A sealed computer in a drone's nose gives 12 W, shared between two coolers, one on each side wall. Design the cooler. Datum: the centre of its opening in the wall's outer face.
- The opening is 36.6 mm long and 42.6 mm high, in a 2 mm nylon wall.
- A foam gasket outside the wall is 3 mm thick and should be squeezed to 2 mm.
- Behind the wall, 2.5 mm in from its outer face, is the flat metal bridge that brings the heat. It has M3 nuts at ±13 mm along and ±16 mm up.
- Room on the wall: 74 mm long, 98 mm high.
- In flight, air moves along the nose. The cooler should stay within 40 K of it.
- Salt spray. 240 a year.

Heat has to cross from the bridge to the air in one piece of metal, so the sink is milled from 6061 and anodised.

A pad of 36 x 42 mm on its back reaches through the wall. It stands 4.5 mm high: 2 mm of gasket and 2.5 mm to the bridge. It stops on the bridge, so the screws can't crush the gasket or load the nylon. Between the screws the pad is hollow to save weight, which leaves about 870 mm² of contact.

Outside, the plate is 62 x 89.6 mm, with eleven grooves along the airflow and fins 1.6 mm thick and 2 mm high. That gives about 8,300 mm² of surface. At an assumed 30 W/m²K, 6 W warms it by 24 K, to be tested in flight.

The grooves are 6.4 mm wide at 8 mm pitch, so all four screw heads sit on a groove's floor and no fin is cut away. The screw holes open inside the gasket, so the screws must be self-sealing ones, with a silicone ring under the head, to keep the salt water out.

The part in build123d (millimetres):

```python
"""Heat sink. Its pad reaches through the wall to the heat bridge; the fins lie along the airflow.

x runs along the nose, y up and z outward. z = 0 is the plate's back, 2 mm outside the wall's outer face."""

from build123d import *

M3_CLEAR = 3.4
UP = (Align.CENTER, Align.CENTER, Align.MIN)


def four(x, y, cx=0, cy=0):
    return [(cx + x, cy + y), (cx - x, cy + y), (cx - x, cy - y), (cx + x, cy - y)]


NOSE_WALL = 2
SINK_L = 62
SINK_T = 3.5
SINK_FLOOR = 1.5
FIN_PITCH = 8
FIN_T = 1.6
GROOVES = 11
SINK_H = GROOVES * FIN_PITCH + FIN_T
SINK_PAD = (36, 42)
SINK_GAP = 2
SINK_SCREWS, SINK_POCKET = four(13, 2 * FIN_PITCH), (18, 34, 4)  # the pad is hollow between its screws
BRIDGE_PLAY = 0.5
SINK_BOSS = SINK_GAP + NOSE_WALL + BRIDGE_PLAY

with BuildPart() as sink:
    Box(SINK_L, SINK_H, SINK_T, align=UP)
    with Locations((0, 0, SINK_FLOOR)), GridLocations(0, FIN_PITCH, 1, GROOVES):
        Box(SINK_L, FIN_PITCH - FIN_T, SINK_T, align=UP, mode=Mode.SUBTRACT)
    with BuildSketch():
        RectangleRounded(*SINK_PAD, 3)
    extrude(amount=-SINK_BOSS)
    with BuildSketch():
        RectangleRounded(*SINK_POCKET)
    extrude(amount=-SINK_BOSS, mode=Mode.SUBTRACT)
    with Locations(*SINK_SCREWS):
        Hole(M3_CLEAR / 2)

result = sink.part
```
